On a drone's folding propeller this part closes the hub from above and gives each of the two blades its pivot. Take the top of the hub's 4 mm centre pillar as height zero; a 1.4 mm pin stands 1.45 mm above it. On a line through it, 5.8 mm to each side, the hub has blade seats at -2.54, each with a recess 3.1 mm across down to -3.14 and a 1.5 mm through hole whose screw seat lies at -3.94. The blades' eyes are 5.7 mm across and 2.3 mm thick, with a 3.2 mm bore. At 14,000 rpm each blade pulls outward with 54 N. Production is 400,000 a year.

Pivots and cap are one moulding in glass-filled nylon, so no loose pins have to be fitted. The plate is 17.3 x 5.7 mm with round ends, which just covers both eyes, and 1.55 mm thick.

Two 3.0 mm posts hang from it. At 3.14 mm long they land on the floors of the hub's recesses, so the screws clamp post against hub and never pinch the blade: the eye keeps 0.24 mm of end play. Seated there as well as at the plate, a post is not left to carry the 54 N from one end.

Each post has a pilot hole for a 1.4 x 4 screw from below. The hole stops about 0.8 mm under the top, which stays closed. A 1.5 mm hole in the middle fits over the hub's pin and opens into a shallow dimple. The upper edge is rounded by 0.5 mm, and the long sides have small notches.

CAD program (FreeCAD, mm):

```python
"""Hub cap."""

import math
import FreeCAD as App
import Part
from FreeCAD import Vector

WALL = 1.2  # the arm's floor under the motor
FINE_DRAFT = math.tan(math.radians(0.6))  # bosses, ribs and bores
SMALL, LARGE = 1.4, 1.7  # the two sizes of tapping screw
SCREWS = {SMALL: (1.1, 1.5, 3.1, 3.2), LARGE: (1.35, 1.9, 3.7, 3.7)}  # pilot, clearance, well for the head, boss
TIP_ROOM = 0.7  # under a screw's tip
LEAD = 0.3  # the least lead-in of a pin or a hole
ARM_SPLIT = 32
MOTOR_Z = ARM_SPLIT + WALL
MOTOR_HEIGHT = 12
HUB_Z = MOTOR_Z + MOTOR_HEIGHT
HUB_SEAT = 2.7
BLADE_PIVOT, EYE_R, EYE_T, BLADE_POST, BLADE_PLAY = 5.8, 2.85, 2.3, 3, 0.12
POST_SPIGOT, BLADE_SCREW_Z = 0.6, 1.3  # each blade's post is seated in the hub
BLADE_Z = HUB_Z + HUB_SEAT + BLADE_PLAY
CAP_Z, CAP_T, CAP_DIMPLE = BLADE_Z + EYE_T + BLADE_PLAY, 1.55, (3, 0.4)


def peg(at, d, tip, root, draft=FINE_DRAFT):
    """A round boss, or the core pin of a hole: d across at its tip, and growing toward its root."""
    height = abs(root - tip)
    base = Vector(*at, tip)
    axis = Vector(0, 0, math.copysign(1, root - tip))
    if not draft:
        return Part.makeCylinder(d / 2, height, base, axis)
    return Part.makeCone(d / 2, d / 2 + height * draft, height, base, axis)


def spigot(at, d, tip, root, draft=FINE_DRAFT):
    """A peg with a lead-in at its tip."""
    shape = peg(at, d, tip, root, draft)
    return shape.makeChamfer(LEAD, [e for e in shape.Edges if abs(e.CenterOfMass.z - tip) < 1e-4])


def funnel(at, d, mouth, inward, size=LEAD):
    """The lead-in of a hole d across, which goes up (1) or down (-1) from its mouth."""
    return peg(at, d - 0.2, mouth + inward * (size + 0.1), mouth - inward * 0.05, 1)


def pilot(at, size, seat, length, mouth):
    """The hole for a tapping screw that bears at height seat and enters at mouth."""
    way = math.copysign(1, mouth - seat)
    return peg(at, SCREWS[size][0] - 0.05, seat + way * (length + TIP_ROOM), mouth - way * 0.1)


post = EYE_T + 2 * BLADE_PLAY + POST_SPIGOT
outline = Part.Wire([
    Part.LineSegment(Vector(-BLADE_PIVOT, -EYE_R, 0), Vector(BLADE_PIVOT, -EYE_R, 0)).toShape(),
    Part.Arc(Vector(BLADE_PIVOT, -EYE_R, 0), Vector(BLADE_PIVOT + EYE_R, 0, 0), Vector(BLADE_PIVOT, EYE_R, 0)).toShape(),
    Part.LineSegment(Vector(BLADE_PIVOT, EYE_R, 0), Vector(-BLADE_PIVOT, EYE_R, 0)).toShape(),
    Part.Arc(Vector(-BLADE_PIVOT, EYE_R, 0), Vector(-BLADE_PIVOT - EYE_R, 0, 0), Vector(-BLADE_PIVOT, -EYE_R, 0)).toShape(),
])
cap = Part.Face(outline).extrude(Vector(0, 0, CAP_T))
cap = cap.makeFillet(0.5, [e for e in cap.Edges if abs(e.CenterOfMass.z - CAP_T) < 1e-4])
cap = cap.fuse([spigot((x, 0), BLADE_POST, -post, 0.1, 0) for x in (-BLADE_PIVOT, BLADE_PIVOT)]).removeSplitter()

# the notches in its long sides
cuts = [
    Part.makeBox(1, 1.2, 0.6, Vector(x - 0.5, y - 0.6, CAP_T - 0.6))
    for x in (-BLADE_PIVOT, BLADE_PIVOT)
    for y in (-EYE_R, EYE_R)
]
cap = cap.cut(cuts)
cap = cap.cut(Part.makeCylinder(0.75, CAP_T + 0.2, Vector(0, 0, -0.1)))
cap = cap.cut(funnel((0, 0), 1.5, 0, 1))
cap = cap.cut(peg((0, 0), CAP_DIMPLE[0] - 0.4, CAP_T - CAP_DIMPLE[1], CAP_T + 0.1, 0.5))
seat = HUB_Z + BLADE_SCREW_Z - CAP_Z
cap = cap.cut([pilot((x, 0), SMALL, seat, 4, -post) for x in (-BLADE_PIVOT, BLADE_PIVOT)])

result = cap.removeSplitter()
Part.show(result)
```
